This part holds apart the two carbon caps of a glider wing's centre spar and carries the shear between them. We build one wing a year.

Datum: x = 0 at mid-span, z up from the foam's flat underside. The lower cap's upper face is at z = 3.8. The upper cap's lower face is at z = 38.5 as far as x = ±55, falls straight to 24.4 at ±460, and runs level to the caps' ends at ±516.5. The caps are 25 mm wide.

Two 6 mm wing dowels pass through at x = ±25, z = 12. Ribs are glued on at x = ±8.5, ±236, ±262 and ±368. Outboard of x = ±370, a joiner tube brings in up to 500 N of shear, shared with a second wall behind it. Elsewhere the shear is about 92 N at x = 200 and 108 N at the middle. Keep it light. It is enclosed and dry.

Plywood suits a thin shear wall: its crossed plies resist splitting, and it glues well to carbon. A laser cuts the long tapered outline and all the holes from one flat sheet, with no tooling.

I choose 3 mm. The outline fills the space between the caps, 34.7 mm high at the middle and 20.6 mm at the ends.

Six slots, 34 x 9 mm, save weight at x = ±100, ±150 and ±200. The weakest slotted section is at ±200: 29.7 - 9 = 20.7 mm high, so 92 N / (20.7 x 3) = 1.5 MPa. The slots end at x = ±217, short of the ribs.

The outer ends stay solid, because half of the joiner's 500 N gives 250 / (20.6 x 3) = 4 MPa there. The two dowel holes are 6.1 mm, which leaves 0.05 mm a side for glue.

CAD program (CadQuery, mm):

```python
"""Centre web, drawn lying flat: x runs along the span from its middle, y is the height above the foam's underside, and the thickness is centred on z = 0."""

import cadquery as cq

LEFT, RIGHT = 1, -1
SIDES = (LEFT, RIGHT)
PLY = 3
FOIL = [(0, 2.8), (1.25, 4.85), (2.5, 5.9), (5, 7.3), (10, 9), (20, 10.75), (30, 11.2), (40, 10.9), (50, 9.95), (60, 8.45), (68, 6.8), (100, 0)]
EDGE_T = 1.5  # trailing edges are blunt
JOINT_X, JOINT_LE, TE_Y = 520, 618, 858
ROOT = (55, 576, 941)
CENTRE = [ROOT, (460, JOINT_LE, TE_Y), (JOINT_X, JOINT_LE, TE_Y)]
WALL, SKIN = 2.5, 3
SPAR_Y = 690
CAP_T = 0.8
SEAT_W = 28
SPAR_START = PLY + 0.5  # from the joint
SPAR_END = JOINT_X - SPAR_START
WEB_HOLE, WEB_PITCH = (34, 9), 50
DOWEL_HOLE = 6.1
DOWEL_X = 25
DOWEL_Z = 12
BOOM_X = 249


def between(rows, x):
    """The row at x, on the straight line between its neighbours."""
    a, b = next(pair for pair in zip(rows, rows[1:]) if pair[1][0] >= x)
    return [u + (v - u) * (x - a[0]) / (b[0] - a[0]) for u, v in zip(a, b)]


def both_ways(rows):
    return [(-x, *rest) for x, *rest in rows[::-1]] + list(rows)


def room_row(x, le, te, seat=(SPAR_Y - SEAT_W / 2, SPAR_Y + SEAT_W / 2)):
    """The hollow at a station: x and the height of the spar's seat."""
    def ceiling(y):
        return EDGE_T + between(FOIL, 100 * (y - le) / (te - le))[1] * (te - le) / 100 - WALL
    return x, min(map(ceiling, seat))


CENTRE_ROOM = both_ways([room_row(*row) for row in CENTRE])


def seat_line(rooms, x0, x1, down=0):
    """Along the shell's seat for the upper spar cap."""
    return [(x, between(rooms, x)[1] - down) for x in (x0, *[row[0] for row in rooms if x0 < row[0] < x1], x1)]


def web_outline(rooms, x0, x1, holes):
    foot = SKIN + CAP_T
    return (
        cq.Workplane("XY")
        .polyline([(x0, foot), (x1, foot), *seat_line(rooms, x0, x1, CAP_T)[::-1]])
        .close()
        .pushPoints([(x, (SKIN + between(rooms, x)[1]) / 2) for x in holes])
        .slot2D(*WEB_HOLE)
    )


result = (
    web_outline(CENTRE_ROOM, -SPAR_END, SPAR_END, [side * x for side in SIDES for x in range(2 * WEB_PITCH, BOOM_X - 30, WEB_PITCH)])
    .pushPoints([(side * DOWEL_X, DOWEL_Z) for side in SIDES])
    .circle(DOWEL_HOLE / 2)
    .extrude(PLY / 2, both=True)
)
```
